Folding arms on a crop-spraying drone turn on steel pins, and each hinge needs a bearing at the top and bottom of its tongue.

- Pin: 9.96 mm diameter, hard steel.
- Tongue: aluminium, 50 mm high between its faces, with a 14 mm bore in each ear; the ears are 14 mm thick.
- Fork: aluminium, 52 mm between its faces. The tongue slides in sideways at assembly, and must then have little end play.
- Radial load: 4.7 kN in flight, when the hinge stands still.
- Motion: up to 105°, by hand, a few times a day and almost unloaded.
- Dust, water and farm chemicals; nobody will grease it.
- 2,400 a year.

The load comes while nothing moves, so pressure and corrosion matter more than wear. Phosphor bronze itself stands both and runs dry at hand speed, but wherever spray wets the joint it makes the aluminium round it corrode. So each bush must be pressed in with wet polysulphide sealant on its body and under its flange, and its bore then wiped clean. On 12.9 mm of bore the pressure is 4,700 / (10 x 12.9) = 36 MPa.

The bush is turned from bar in one piece with its flange. The body is 14.04 mm, a light press fit in the 14 mm ear, and a 0.5 mm chamfer starts it. I bore it to 10.06, because pressing closes it by about 0.025; that leaves some 0.07 mm on the pin.

The flange keeps aluminium off aluminium. Two of 0.9 mm bring the tongue to 51.8 mm, which leaves 0.2 mm in the fork. Its outer edge is chamfered too, so that the tongue slides into the fork without catching.

The model, in build123d:

```python
"""Hinge bush."""

from build123d import *

BUSH_D, BUSH_LENGTH, BUSH_FLANGE_D, BUSH_FLANGE, BUSH_LEAD, BUSH_BORE = 14, 12, 24, 0.9, 0.5, 10.06  # the bore closes 0.025 when pressed in


def rod(d, z0, z1, mode=Mode.ADD):
    with Locations((0, 0, (z0 + z1) / 2)):
        Cylinder(d / 2, abs(z1 - z0), mode=mode)


with BuildPart() as bush:
    rod(BUSH_D + 0.04, -BUSH_LENGTH, 0)
    chamfer(bush.edges().sort_by(Axis.Z)[0], BUSH_LEAD)
    rod(BUSH_FLANGE_D, 0, BUSH_FLANGE)
    chamfer(bush.edges().sort_by(Axis.Z)[-1], BUSH_LEAD)  # leads the tongue into its fork
    rod(BUSH_BORE, -BUSH_LENGTH, BUSH_FLANGE, Mode.SUBTRACT)

result = bush.part
```
